- Closes the brake of a robot joint, carries its solenoid, and keeps wear dust from the encoders behind it.
- Datum: joint axis, and the rear face of the aluminium plate that it lies on. One part must suit plates of 60 and 70 mm diameter.
- In the plate: a 42 mm pocket with a toothed wheel; M2 threads on a 46 mm circle at 25, 170 and 265°, which take the board's standoffs through this part; a 5 mm hole for motor wires at 140°, on a 46 mm circle in one plate and 49 in the other.
- Solenoid: M6 × 0.5 nose, on a 37 mm circle at 215°. Its 3 mm pin stops the wheel with 43 N, shared with the plate.
- A 25.5 mm clutch turns through the middle.
- A soft pad, 9 × 20 mm, passes heat from the board into it.
- Yearly need: 6,000.

This is a flat ring with five openings, so it is laser cut from 1.52 mm stainless 304 and tumbled; only the solenoid's thread is tapped afterwards. Three turns of M6 × 0.5 hold in that thickness, and the cover's share of the pin's load is only about half of 43 N. Stainless carries heat poorly, which I accept for a harder thread than aluminium would give.

The 51 mm outside covers the 42 mm pocket, except at the wire opening, and rests on a 4.5 mm land round it. The 26.7 mm bore leaves 0.6 mm round the clutch: enough to turn freely, and narrow enough to hold back most dust.

The wire opening is a slot 5.5 mm wide, open at the rim. It clears the 5 mm wire hole on either circle by at least 0.25 mm, so one cover serves both plates. I keep it this narrow because of the dust: the inner end of a 7 mm slot on the same centres would lie 19.5 mm from the axis, 1.5 mm inside the pocket's edge, and let dust out towards the encoders. At 5.5 mm the gap into the pocket is at most 0.75 mm, close to the one round the clutch. The standoffs clamp the cover through 2.2 mm holes, with no screws of its own.

CAD program (CadQuery, mm):

```python
"""Brake cover."""

import math
import cadquery as cq

CLEAR = {2: 2.2, 2.5: 2.7, 3: 3.2, 4: 4.3, 5: 5.5}
COVER_OD, COVER_ID, COVER_THICK = 51, 26.7, 1.52
PIN_PCD = 37
SOLENOID_NOSE = 6
PIN_BRAKED = dict(posts=(25, 170, 265), post_pcd=46, lead=140, lead_pcd=46, lead_hole=5, brake=215)


def on_face(pcd, angles):
    """Places on a bolt circle."""
    return [(pcd / 2 * math.cos(math.radians(a)), pcd / 2 * math.sin(math.radians(a))) for a in angles]


def make_brake_cover():
    """Carries the solenoid and keeps the brake's dust from the encoders.
    z = 0 is the face towards the board; the plate's rear face, the datum, lies at z = COVER_THICK."""
    cover = (
        cq.Workplane("XY")
        .circle(COVER_OD / 2)
        .circle(COVER_ID / 2)
        .pushPoints(on_face(PIN_BRAKED["post_pcd"], PIN_BRAKED["posts"]))
        .circle(CLEAR[2] / 2)
        .extrude(COVER_THICK)
    )
    width = PIN_BRAKED["lead_hole"] + 0.5  # a wider one would let dust out of the plate's pocket
    lead_slot = (
        cq.Workplane("XY")
        .center(COVER_OD / 2, 0)
        .slot2D(COVER_OD - PIN_BRAKED["lead_pcd"] + width, width)
        .extrude(COVER_THICK)
        .rotate((0, 0, 0), (0, 0, 1), PIN_BRAKED["lead"])
    )
    solenoid_hole = (
        cq.Workplane("XY")
        .pushPoints(on_face(PIN_PCD, [PIN_BRAKED["brake"]]))
        .circle(SOLENOID_NOSE / 2)
        .extrude(COVER_THICK)
    )
    return cover.cut(lead_slot).cut(solenoid_hole)


result = make_brake_cover()
```
